A fixed pin of 1.588 mm carries this pinion in a small servo, between a plastic pad at z = 0 and a brass bush face at z 4.5, with 0.2 mm of end play in all. It drives a 36-tooth brass wheel, module 0.4, 25°, shift 0.24, which lies 9.35 mm away between z 2 and 4.2, at 3.6 : 1 and with up to 124 N at the pitch line. Its 0.26 N m comes from a brass hub on the same axis, which reaches from z 0.2 to z 1.55 and must be joined to it for good; 30,000 a year, greased, 630 rpm at full speed.

Ten teeth follow from the 3.6 ratio. They turn 3.6 times as often as the wheel's, so the pinion is the half of the pair to harden: 16MnCr5, turned, hobbed and case-hardened. The tips are 4.92 mm across and the roots 3.12 mm, which leaves 0.75 mm of steel round the bore.

The height of 4.3 mm gives the 0.2 mm of end play. The lowest 1.45 mm is turned down through the teeth to 3.8 mm and pressed into a matching toothed hole in the hub. What is left of the teeth carries the torque, and the shoulder rests on the hub's top. A plain round press would rely on friction over little more than 1 mm of length.

Above the shoulder, full teeth run to the upper end and cover the wheel's whole width. The bore is reamed to 1.61 mm, since the quench closes it slightly, and has its lead-in at the stub, which meets the pin first.

CAD program (FreeCAD, mm):

```python
"""Gear 2 pinion. The stub's end is z = 0; with the end play halved it stands 0.1 above the plastic pad.
The heights named _Z count from a plane 5 mm below that pad."""

import FreeCAD as App
import Part
from FreeCAD import Vector
from math import acos, cos, degrees, pi, radians, sin, tan

FINE_EDGE = 0.1
LEAD_IN = 0.3
PIN_BORE, HARD_BORE = 1.6, 1.61  # reamed: in brass, and in the steel pinions, whose quench closes it a little
MODULE, COUNT, SHIFT, ANGLE, BACKLASH = 0.4, 10, 0.15, 25, 0.02
GEAR_GAP = 0.45  # between the faces of gears that pass over each other; end play and tilt take 0.3 of it at most
WHEEL_1_Z = 0.55
WHEEL_1_H = 0.8
WHEEL_3_Z = 7
WHEEL_2_Z = WHEEL_1_Z + WHEEL_1_H + GEAR_GAP
PINION_2_Z, PINION_2_H = 5.1, 4.3
BELL_H = WHEEL_3_Z - GEAR_GAP - WHEEL_2_Z
STUB_D, STUB_LENGTH = 3.8, WHEEL_2_Z + BELL_H - PINION_2_Z

AXIS = Vector(0, 0, 1)


def half_section(*points):
    """(radius, height) points of a round body."""
    corners = [Vector(r, 0, z) for r, z in points]
    return Part.Face(Part.makePolygon(corners + corners[:1]))


def polar(r, angle):
    return Vector(r * cos(angle), r * sin(angle), 0)


def half_tooth(r):
    """Half the angle that a tooth fills at radius r."""
    a = radians(ANGLE)
    pitch_r = MODULE * COUNT / 2
    b = acos(min(1, pitch_r * cos(a) / r))
    thickness = MODULE * (pi / 2 + 2 * SHIFT * tan(a)) - BACKLASH
    return thickness / (2 * pitch_r) + (tan(a) - a) - (tan(b) - b)


def spline(points):
    curve = Part.BSplineCurve()
    curve.interpolate(points)
    return curve.toShape()


def tooth_gaps(tip, height):
    """The gaps of an involute gear that has a tooth on +X."""
    step = pi / COUNT
    radii = [tip + MODULE * k for k in (-2, -1.5, -1, -0.5, 0.05)]
    flank = [polar(r, step - half_tooth(r)) for r in radii]
    other = [Vector(p.x, -p.y, 0) for p in flank]
    outer = Vector(tip + MODULE, 0, 0)
    root = Vector(tip - 2.25 * MODULE, 0, 0)
    wire = Part.Wire([
        spline(flank),
        Part.makeLine(flank[-1], outer),
        Part.makeLine(outer, other[-1]),
        spline(other),
        Part.Arc(other[0], root, flank[0]).toShape(),
    ])
    gap = Part.Face(wire).extrude(Vector(0, 0, height))
    return [gap.rotated(Vector(), AXIS, degrees(step) + i * 360 / COUNT) for i in range(COUNT)]


height = PINION_2_H
r = STUB_D / 2
tip = MODULE * (COUNT + 2 + 2 * SHIFT) / 2

section = half_section((0, 0), (r - LEAD_IN, 0), (r, LEAD_IN), (r, STUB_LENGTH), (tip, STUB_LENGTH), (tip, height), (0, height))
# The seam of the round faces lies in a tooth gap
body = section.rotated(Vector(), AXIS, 180 / COUNT).revolve(Vector(), AXIS, 360)
bore = Part.makeCylinder(HARD_BORE / 2, height)
lead_in = Part.makeCone(PIN_BORE / 2 + LEAD_IN, PIN_BORE / 2 - FINE_EDGE, LEAD_IN + FINE_EDGE)

result = body.cut(tooth_gaps(tip, height)).cut(bore).cut(lead_in)
Part.show(result)
```
